- Seals the lengthwise slot of a 25 mm air cylinder from inside, at 3 to 10 bar and -20 to +80 °C. A passing piston peels it out and lays it back.
- Datum: bore axis, z up; x from the left cap's outer face.
- Slot: 3.6 wide, above ledges at z 13.6 that reach y ±3.4.
- Groove flanks: from y ±4.8 at z 11 to y ±4.1 at z 14.9. Beside each ledge a pocket runs up to z 14.9, undercut inward to y ±2.7. These are sharp corners: rounded 0.5 in the pocket and 0.2 on the ledge's lip, they end at about y ±3.04 and ±3.27, an undercut of about 0.2.
- Piston seals slide across the strip, so it must continue the bore.
- Ends: gripped in the caps; the strip runs from x 2.5 to 597.5.
- Show it fitted with the piston's middle at x 404: 5.7 lower within 30 of that point, seated again beyond 57.
- 2,000 a year, also in other lengths.

One constant section that comes in any length calls for an extrusion. It is TPU, a grade of 55 Shore D, firm enough to bridge 3.6 mm at 10 bar yet able to bend round the piston at a radius of about 33 mm.

Pressure lifts the strip on to the ledges, but the seal is at its edges. They are about 0.2 mm a side wider than the groove where they meet the bore, and must be held to ±0.05 mm because pressure also spreads the slot. The underside is hollowed to a 16 mm radius, flatter than the bore, so that the squeeze arches it to match.

Two hooked legs snap into the pockets and hold the strip up when there is no pressure. Their backs stand clear of the flanks, which gives them room to spring. A round bead in the middle, 1.6 mm across, has a 0.8 mm hole for an aramid cord that takes the lengthwise pull.

The part in CadQuery (millimetres):

```python
"""Inner strip. Drawn as fitted: it dips through the piston's tube, and the dip travels with the piston."""

import cadquery as cq

BORE = 25
STROKE = 400
DEAD_LENGTH = 100  # cap face to the slider's middle at the end of the stroke
LENGTH = STROKE + 2 * DEAD_LENGTH
SLIDER_X = 404  # where the slider stands
INNER_SEAT_Z = 13.6
INNER_GROOVE = [(4.8, 11, 0), (4.1, 14.9, 0.5), (2.7, 14.9, 0.5), (3.4, INNER_SEAT_Z, 0.2)]
STRIP_END = 2.5  # from the cap's outer face, so that a tail for pliers stands free behind the grip in the cap
CORD_D, BEAD_R = 0.8, 0.8  # the strip is extruded round an aramid cord, which lies in a bead
INNER_LEG_Y = 3.9
INNER_LIP = 0.25  # added to each edge at z 11, which the hollow cuts away; about 0.2 is left to press on the groove where the strip meets the bore
INNER_HOLLOW_R = 16  # its underside as extruded: the groove's squeeze arches it until both edges lie flush with the bore
NECK_X = 30  # from the piston's middle: within this the strip is fully out of its grooves
INNER_SEATED_X, INNER_DROP = 57, 5.7


def outline(corners):
    """A flat face through corners (u, v, radius)."""
    points = [(u, v) for u, v, _ in corners]
    face = cq.Sketch().polygon([*points, points[0]])
    for u, v, radius in corners:
        if radius:
            face = face.vertices(cq.selectors.NearestToPointSelector((u, v, 0))).fillet(radius).reset()
    return face


def symmetric(half):
    """The face of which half is the right side."""
    return outline([*half, *((-u, v, r) for u, v, r in reversed(half) if u)])


def inner_strip_section():
    (lip_y, lip_z, _), (top_y, top_z, _), *hook = INNER_GROOVE
    return (
        symmetric([(lip_y + INNER_LIP, lip_z, 0), (top_y + INNER_LIP, INNER_SEAT_Z, 0.2), (INNER_LEG_Y, INNER_SEAT_Z, 0.1), (INNER_LEG_Y, top_z, 0.3), *hook])
        .push([(0, INNER_SEAT_Z)])
        .circle(BEAD_R)
        .circle(CORD_D / 2, mode="s")
        .reset()
        .push([(0, BORE / 2 - INNER_HOLLOW_R)])
        .circle(INNER_HOLLOW_R, mode="s")
        .reset()
        .clean()
    )


def strip_path(level, seated_x, rise):
    """The strip lies in its grooves, and swings out of them round the piston's middle; its ends run level in the caps."""
    swing_x = (seated_x + NECK_X) / 2
    return (
        cq.Workplane("XZ")
        .moveTo(STRIP_END, level)
        .lineTo(SLIDER_X - seated_x, level)
        .tangentArcPoint((SLIDER_X - swing_x, level + rise / 2), relative=False)
        .tangentArcPoint((SLIDER_X - NECK_X, level + rise), relative=False)
        .lineTo(SLIDER_X + NECK_X, level + rise)
        .tangentArcPoint((SLIDER_X + swing_x, level + rise / 2), relative=False)
        .tangentArcPoint((SLIDER_X + seated_x, level), relative=False)
        .lineTo(LENGTH - STRIP_END, level)
        .wire()
    )


section = inner_strip_section()
path = strip_path(INNER_SEAT_Z, INNER_SEATED_X, -INNER_DROP)

result = (
    cq.Workplane("YZ", origin=(STRIP_END, 0, 0))
    .placeSketch(section)
    .sweep(path, transition="transformed")
)
```
